When a robot arm is folded and switched off, its wrist lies on a notched plastic head on a slim post. The rod wanted here links the post's socket to that head.

- Socket: top 54 mm above the deck, with a 5 mm bore 14 mm deep. An M2.5 set screw enters from the side, 8 mm below the top.
- The rod's upper end must be 113 mm above the deck. The head is glued over the last 5 mm and must not turn, since its notch has a heading.
- The wrist presses down with about 20 N. If it lands on one flank of the notch, the same force acts sideways, about 62 mm above the socket's top.
- The arms pass close by, so it should be slim.
- One is needed.

A head that mustn't turn asks for a section that isn't round, and hexagon bar has one as bought. I saw 6.35 mm bar to length and turn only the lower end.

The stem is 4.96 mm, a hand fit in the 5 mm bore, and 16 mm long. It stands on the bore's floor, which sets the height, and the hexagon starts 2 mm above the socket. The hexagon is 57 mm long: 54 + 2 + 57 = 113 mm.

The weakest section is the stem at the socket's mouth. There 20 N x 62 mm = 1.24 N m, and a 4.96 mm round has 12 mm³, so the stress is 104 MPa. The 42CrMo4 bar, at about 30 HRC as sold, carries that several times over. A small chamfer leads the stem in.

The part in CadQuery (millimetres):

```python
"""Rest rod. Hexagon bar on a round stem; z = 0 is the stem's end."""

import math

import cadquery as cq

LEAD_IN = 0.3
AXLE_PLAY = 0.04
REST_HEX = 6.35
REST_NECK = 2
REST_ROD_L = 57
REST_BORE = 5
REST_BORE_H = 14

stem = REST_BORE_H + REST_NECK
rod = (
    cq.Workplane("XY")
    .circle((REST_BORE - AXLE_PLAY) / 2)
    .extrude(stem)
    .faces("<Z")
    .edges()
    .chamfer(LEAD_IN)
)
bar = (
    cq.Workplane("XY")
    .workplane(offset=stem)
    .polygon(6, REST_HEX / math.cos(math.pi / 6))
    .extrude(REST_ROD_L)
)

result = rod.union(bar)
```
